- Holds the front bearing of a spear rod in the middle of a nozzle's waterway, and straightens water that has just come round a bend.
- Datum: a step inside the nozzle holder, where its bore grows from 300 to 316 mm. The larger bore runs 74 mm upstream, to the face of the inlet bend, whose bore is 300.
- Rod: 40 mm, on the axis, sliding 100 mm. It runs in a plain bush 52 outside and 70 long, which must not creep out.
- Downstream, the open spear comes within 14 of the datum. Upstream the bend's bore is free.
- Flow: 0.383 m³/s, or 5.4 m/s in the 300 bore, with fine sand.
- Load: weight of the overhung spear, and the water's drag.
- It cannot be reached without taking the nozzle off.
- 20 a year. The foundry pours iron and stainless steel.

Hub, ribs and ring in one casting leave no joints in the stream. Stainless 304 suits thin ribs that stand bare in sandy water and are seldom seen. It is sand-cast, turned and passivated.

- The ring is 316.08 mm across and is pressed into the 316 bore. Being 74 mm long, it is also trapped between the step and the bend.
- Four ribs, 64 mm long in the flow, take out the swirl. They are at most 11 mm thick, with rounded edges.
- The hub is 78 mm at its thickest and tapers to 48 mm upstream. Hub and ribs together block about 14% of the bore. Their drag is small: ½ × 1,000 × 5.4² × 0.0096 m² = 140 N.
- The bush sits in a 52 mm bore, between a shoulder upstream and a retaining ring in a 55 mm groove downstream.
- Beyond the bush the bore is 42 mm, so the rod touches only bronze.

The model, in FreeCAD:

```python
"""Rod support."""

import math

import FreeCAD as App
import Part
from FreeCAD import Vector

ROOT_R = 3
PORT_S = 680
NECK_BORE = 300
HOLDER_T = 22
NECK_S = PORT_S + HOLDER_T
SPIGOT_L = 4
ROD_D = 40
ROD_WAY = ROD_D + 2
SUPPORT_S, SUPPORT_D, SUPPORT_HUB_L, SUPPORT_WAIST, SUPPORT_RIBS = 632, 316, 110, 30, 4
SUPPORT_L = NECK_S + SPIGOT_L - SUPPORT_S
SUPPORT_HUB = [(0, 0), (35, 0), (39, SUPPORT_WAIST, 40), (37, SUPPORT_L + 4), (24, SUPPORT_HUB_L), (0, SUPPORT_HUB_L)]
SUPPORT_RIB = [(3, 5, 2.5), (5.5, SUPPORT_WAIST, 20), (4, SUPPORT_L - 5, 3.5)]
SUPPORT_RING = [(NECK_BORE / 2, 0), (SUPPORT_D / 2 - 1, 0), (SUPPORT_D / 2 + 0.04, 3), (SUPPORT_D / 2 + 0.04, SUPPORT_L), (NECK_BORE / 2 + 0.5, SUPPORT_L), (NECK_BORE / 2 - 1, SUPPORT_WAIST, 60)]
ROD_BUSH_D, ROD_BUSH_L, ROD_BUSH_AT = 52, 70, 7
BUSH_CLIP_GROOVE = (55, ROD_BUSH_AT - 2.15, ROD_BUSH_AT)  # DIN 472


def turned(profile):
    """Revolves corners (radius, z) or (radius, z, fillet) about the z axis."""
    return outline(profile).revolve(Vector(0, 0, 0), Vector(0, 0, 1), 360)


def outline(points):
    """An upright face in the XZ plane with corners (x, z) or (x, z, fillet)."""
    corners = [Vector(p[0], 0, p[1]) for p in points]
    rounds = []
    for i, point in enumerate(points):
        corner = corners[i]
        if len(point) == 2:
            rounds.append([corner])
            continue
        r = point[2]
        back = (corners[i - 1] - corner).normalize()
        ahead = (corners[(i + 1) % len(corners)] - corner).normalize()
        half = back.getAngle(ahead) / 2
        start = corner + back * (r / math.tan(half))
        middle = corner + (back + ahead).normalize() * (r / math.sin(half) - r)
        end = corner + ahead * (r / math.tan(half))
        rounds.append([start, middle, end])
    edges = []
    for i, corner in enumerate(rounds):
        edges.append(Part.LineSegment(rounds[i - 1][-1], corner[0]).toShape())
        if len(corner) == 3:
            edges.append(Part.Arc(*corner).toShape())
    return Part.Face(Part.Wire(edges))


def mirrored(half):
    """The corners of an outline that is symmetric about its upright axis."""
    return half + [(-x, *rest) for x, *rest in half[::-1]]


def bore(d, z0, z1):
    return Part.makeCylinder(d / 2, z1 - z0, Vector(0, 0, z0))


def support_casting(hub=SUPPORT_HUB, ring=SUPPORT_RING):
    """Streamlined ribs straighten the water behind the bend."""
    rib_start, rib_end = ROD_BUSH_D / 2, (NECK_BORE + SUPPORT_D) / 4
    rib = outline(mirrored(SUPPORT_RIB)).translated(Vector(0, rib_start, 0))
    rib = rib.extrude(Vector(0, rib_end - rib_start, 0))
    ribs = [
        rib.rotated(Vector(0, 0, 0), Vector(0, 0, 1), (i + 0.5) * 360 / SUPPORT_RIBS)
        for i in range(SUPPORT_RIBS)
    ]
    support = turned(hub).multiFuse([turned(ring)] + ribs)

    # The seams of the ribs with hub and ring: short edges close to the diagonals
    rib_w = 2 * SUPPORT_RIB[1][0]
    seams = [
        e for e in support.Edges
        if e.Length < SUPPORT_L
        and abs(abs(e.CenterOfMass.x) - abs(e.CenterOfMass.y)) < rib_w
    ]
    return support.makeFillet(ROOT_R, seams)


support = support_casting()
support = support.cut(bore(ROD_WAY, 0, SUPPORT_HUB_L))
support = support.cut(bore(ROD_BUSH_D, 0, ROD_BUSH_AT + ROD_BUSH_L))
support = support.cut(bore(*BUSH_CLIP_GROOVE))

result = support
Part.show(result)
```
